- Seals the screw cap of a spray tank against splashing, and should stay in the cap when it is taken off.
- Neck: flat end face from 54 to 61.2 mm diameter.
- Cap: flat inner face in a recess 64.6 mm across and 4 mm deep, behind an M64 × 2 thread with a 61.8 mm core.
- A filler sieve stands inside the neck. Its rim, 51 to 53.4 mm across, ends 0.5 mm below the neck's face and should not be able to jump out.
- A breather valve in the middle of the cap, 7.2 mm across, must stay free.
- Pressure: up to 0.05 bar. The cap is tightened by hand, many times a day.
- Water-based crop chemicals and sun.
- 150 a year.

With so little pressure, a flat ring is enough. EPDM stands water-based chemicals and sunlight, and is soft enough for a cap turned by hand. The ring is cut from 1.5 mm sheet by laser, which needs no tool for 150 a year.

The outside is 63.5 mm. That is wider than the thread's 61.8 mm core, so the ring is flexed past the thread once and then stays in the 64.6 mm recess.

The inside is 52 mm, 2 mm less than the neck's bore. The ring therefore covers the neck's whole end face and also reaches over the sieve's rim, which can then rise no more than about 0.5 mm. The breather valve keeps its open space in the middle.

A hand gives a cap of this size about 4 N m. With friction of 0.3 on the thread and on the ring, both some 30 mm from the middle, that presses with about 4000 / (0.3 × 60) = 220 N. On the neck's 650 mm² of end face this is 0.34 MPa, far above the tank's 0.005 MPa. Sheet of 40 Shore A then gives up about a tenth, 0.15 mm, which takes up small errors in the two plastic faces. The usual 60 Shore A gives up less than half of that, so the soft grade should be ordered.

The part in CadQuery (millimetres):

```python
"""Cap gasket."""

import cadquery as cq

NECK_THREAD = 64
NECK_BORE = 54
GASKET_D = NECK_THREAD - 0.5
GASKET_T = 1.5

result = (
    cq.Workplane("XY")
    .circle(GASKET_D / 2)
    .circle(NECK_BORE / 2 - 1)
    .extrude(GASKET_T)
)
```
